We need a side support for the robot's base, four to a robot, 800 a year. It joins the floor plate to the upper plate near their rims and carries the outer shell.

Measure radii from the robot's axis and heights from the floor plate's top. The upper plate's underside is at 197. Both plates have two 4.5 mm holes at radius 241, 10 mm to either side of the support's middle. The shell is 1.2 mm steel with an inner radius of 263.8; its two 4.5 mm screw holes are on the middle line, at heights 84 and 172. Between heights 39 and 57 the back of a light strip comes in to radius 259.8.

Screws go in from below, from above and from outside; nobody can hold a nut inside. When the robot drives against its dock, each support takes about 50 N sideways at its top.

Three faces need screws, and none of them can have a loose nut. A C of 4 mm steel answers that: two feet folded inward and tapped M4, and a web that faces the shell. It is laser cut, folded and zinc plated.

The web is 36 mm wide and its outer face lies at radius 257.8. Its corners then reach 258.4, inside the light strip at 259.8. Two 7.1 mm holes take pressed-in M4 standoffs, 10 mm long, which stand out to the shell's inner face, so a shell screw pulls against metal and does not dent the sheet.

The feet run in to radius 232, which leaves 9 mm behind the screw centres. At 50 N the web bends in an S, with 50 × 197 / 2 = 4.9 N m at each fold. Over 36 × 4 mm that is about 51 MPa, far below the yield of S235.

The model, in OpenSCAD:

```openscad
// Upright.

$fn = 96;

BODY_R = 265;
SKIN = 1.2; // rolled steel of skirt, shells, hatch and drum
SKIN_R = BODY_R - SKIN;
BASE_TOP = 238;
SHELL_SCREW_Z = [122, 210];
STANDOFF_D = 7.1; // hole for an M4 self-clinching standoff
PLATE = 3;
THICK = 4;
FLOOR_Z = 34;
FLOOR_TOP = FLOOR_Z + THICK;
UPPER_Z = BASE_TOP - PLATE;
FRAME_H = UPPER_Z - FLOOR_TOP;
UPRIGHT_W = 36;
UPRIGHT_FOOT_R = 232;
UPRIGHT_SCREW_R = 241;
UPRIGHT_SCREW_PITCH = 20;
UPRIGHT_SCREW_D = 4;
SHELL_STANDOFF = 10;
UPRIGHT_R = sqrt(pow(SKIN_R, 2) - pow(STANDOFF_D / 2, 2)) - SHELL_STANDOFF + THICK;
eps = 0.01;

// A place on an upright cylinder, its z pointing outward and its y up.
module on_wall(bearing, r, z) {
    rotate([0, 0, bearing])
        translate([0, -r, z])
            rotate([90, 0, 0])
                children();
}

// The area enclosed by the bends, reaching past the ends of the feet.
module bend_core() {
    translate([-UPRIGHT_R + 2 * THICK, 2 * THICK])
        square([UPRIGHT_R - UPRIGHT_FOOT_R, FRAME_H - 4 * THICK]);
}

// Section of a sheet that is folded at right angles into a web and two feet.
module folded() {
    difference() {
        offset(r = 2 * THICK) bend_core();
        offset(r = THICK) bend_core();
        translate([-UPRIGHT_FOOT_R, -1])
            square([UPRIGHT_R, FRAME_H + 2]);
    }
}

module upright() {
    difference() {
        rotate([90, 0, 90])
            linear_extrude(height = UPRIGHT_W, center = true)
                folded();

        // screw holes through both feet
        for (x = [-UPRIGHT_SCREW_PITCH / 2, UPRIGHT_SCREW_PITCH / 2])
            translate([x, -UPRIGHT_SCREW_R, -eps])
                cylinder(d = UPRIGHT_SCREW_D, h = FRAME_H + 2 * eps);

        // standoff holes in the web
        for (z = SHELL_SCREW_Z)
            on_wall(0, UPRIGHT_R, z - FLOOR_TOP)
                cylinder(d = STANDOFF_D, h = 2 * (THICK + eps), center = true);
    }
}

upright();
```
